To open the sliding lids of a games box, a thumb needs something on the lid's flat front to push sideways against. The lid shows in an opening 30 mm high, can lift 0.8 mm as it slides, and lies 6.8 mm behind the edges of the plates above and below, past which nothing may stand; up to 20 mm along the lid is free. The catch lets go at 6 N at most, but a lid may be slammed shut with 100 N through this piece. One is needed for the left lid and one for the right, 2,000 a year in all.

A thumb pushes best in a hollow, so both upright edges bow the same way by 2.5 mm, and the hollow one takes the thumb. Five small scallops, 0.7 mm deep, run along each edge and keep it from slipping.

The piece is 27.5 mm high, which stays clear of both plates when the lid lifts. It is 12.5 mm wide, about 15.6 mm over the bow, and 4 mm thick, so it ends 2.8 mm inside the plates' edges.

The laser cuts it from 4 mm mahogany. The outline is the same above and below its middle, so one piece turned over serves the other lid.

It is glued on flat. The face measures 12.5 x 27.5 = 344 mm², and 100 N shears the glue at 0.3 MPa.

The part in CadQuery (millimetres):

```python
"""Grip."""

import math

import cadquery as cq

LID_T = 4
GRIP_W = 12.5
GRIP_H = 27.5
GRIP_HOLLOW, SCALLOPS, SCALLOP_DEPTH = 2.5, 5, 0.7

y = GRIP_H / 2

# both edges have the same scalloped bow
bow_r = (y**2 + GRIP_HOLLOW**2) / (2 * GRIP_HOLLOW)
bow_angle = math.asin(y / bow_r)
angles = [bow_angle * (1 - 2 * i / SCALLOPS) for i in range(SCALLOPS + 1)]
bow = [(GRIP_HOLLOW - bow_r * (1 - math.cos(a)), bow_r * math.sin(a)) for a in angles]

profile = cq.Workplane("XY").moveTo(0, y).lineTo(GRIP_W, y)
for px, py in bow[1:]:
    profile = profile.sagittaArc((GRIP_W + px, py), SCALLOP_DEPTH)
profile = profile.lineTo(0, -y)
for px, py in bow[-2::-1]:
    profile = profile.sagittaArc((px, py), -SCALLOP_DEPTH)

result = profile.close().extrude(LID_T)
```
